Four equal posts form the frame of a robot's gripper. They hold a bearing block, which carries the jaws, at a distance from the cap on the wrist.

- The block's seat is 131 mm from the cap's face. All four posts must match, or the jaws sit askew.
- From the roll axis the posts stand at x ±26.5 mm, with y -17 and 29.5.
- The cap has M5 threads, usable to 9.5 mm deep. It cannot be reached from behind.
- M4 screws come through the block from the jaws' side, and reach 8.5 mm into the posts.
- A cylinder 12 mm across is free round each post.
- The jaws' roll twists the frame with 5 Nm, at peak 7. The wrist bends it with up to 30 Nm.
- The sheet covers carry nothing.
- Mass counts, as it hangs at the end of a long arm.
- 48 a year.

Under the roll's torque each post sways with both ends held, so it bends most at its ends and not at all in the middle. That shapes it: a full 10 mm round at both ends, and two flats 6 mm apart over the middle 74 mm. The flats save weight where there is little bending, and take the spanner.

I choose 7075-T6 for its strength at the small threaded end. At 5 Nm the frame twists by about 0.25 degrees, as the posts resist by their own torsion as well as in bending. The operator corrects that by eye.

As the cap can't be reached from behind, the post has its own M5 stud, 9.5 mm long. A 3.9 mm relief behind the thread lets the shoulder seat flat, and the tightened shoulder carries the bending. The other end has an M4 thread.

The posts are sawn from bright bar and turned in a collet. The second end is faced against a stop, so all four come out at 131 mm between shoulders.

The part in CadQuery (millimetres):

```python
"""Gripper pillar."""

from math import radians, tan
import cadquery as cq

PITCH = {2.5: 0.45, 3: 0.5, 4: 0.7, 5: 0.8, 6: 1, 8: 1.25, 22: 1.5}
TAP_DRILL = {2.5: 2.05, 3: 2.5, 4: 3.3, 5: 4.2, 6: 5, 8: 6.8}
DRILL_POINT = tan(radians(20))
LEAD_IN = 0.5
HAND_Z = (63, 218)
PILLAR_Z = (HAND_Z[0] + 14, HAND_Z[1] - 10)
PILLAR_D = 10
PILLAR_M = 5
PILLAR_STUD = 9.5
PILLAR_RELIEF = (3.9, 1.6)
PILLAR_FLATS = (6, 74)


def spun(*profile):
    """A solid of revolution about z from corners (diameter, z)."""
    points = [(d / 2, z) for d, z in profile]
    return cq.Workplane("XZ").polyline(points).close().revolve(360, (0, 0, 0), (0, 1, 0))


def tapped(m, grip):
    """Blind threads for screws that go in by grip."""
    thread, core = grip + 1.5 * PITCH[m], TAP_DRILL[m]
    end = thread + 2 * PITCH[m]
    return spun((0, 0), (m, 0), (m, -thread), (core, -thread), (core, -end), (0, -end - core / 2 * DRILL_POINT))


PILLAR_THREAD = (PILLAR_Z[0] - PILLAR_STUD, PILLAR_Z[0] - PILLAR_RELIEF[1])


def make_gripper_pillar():
    """One of four, faced to one length, that carry the bearing block from the cap and take the roll's torque; the sheet covers carry nothing.
    Drawn on its own axis, with z running from the wrist toward the jaws: the cap's face is at z = 77, the block's seat at z = 208."""
    (start, end), (tip, run_out), neck = PILLAR_Z, PILLAR_THREAD, PILLAR_RELIEF[0]
    (across, length), middle = PILLAR_FLATS, (start + end) / 2
    pillar = spun(
        (0, tip),
        (PILLAR_M - 2 * LEAD_IN, tip),
        (PILLAR_M, tip + LEAD_IN),
        (PILLAR_M, run_out),
        (neck, run_out),
        (neck, start),
        (PILLAR_D, start),
        (PILLAR_D, end),
        (0, end),
    )
    flats = (
        cq.Workplane("XY", origin=(0, 0, middle - length / 2))
        .pushPoints([(x * (PILLAR_D + across / 2) / 2, 0) for x in (-1, 1)])
        .rect(PILLAR_D - across / 2, 2 * PILLAR_D)
        .extrude(length)
    )
    pillar = pillar.cut(flats)  # for the spanner, and to lighten it
    return pillar.cut(tapped(4, 8.5).translate((0, 0, end)))


result = make_gripper_pillar()
```
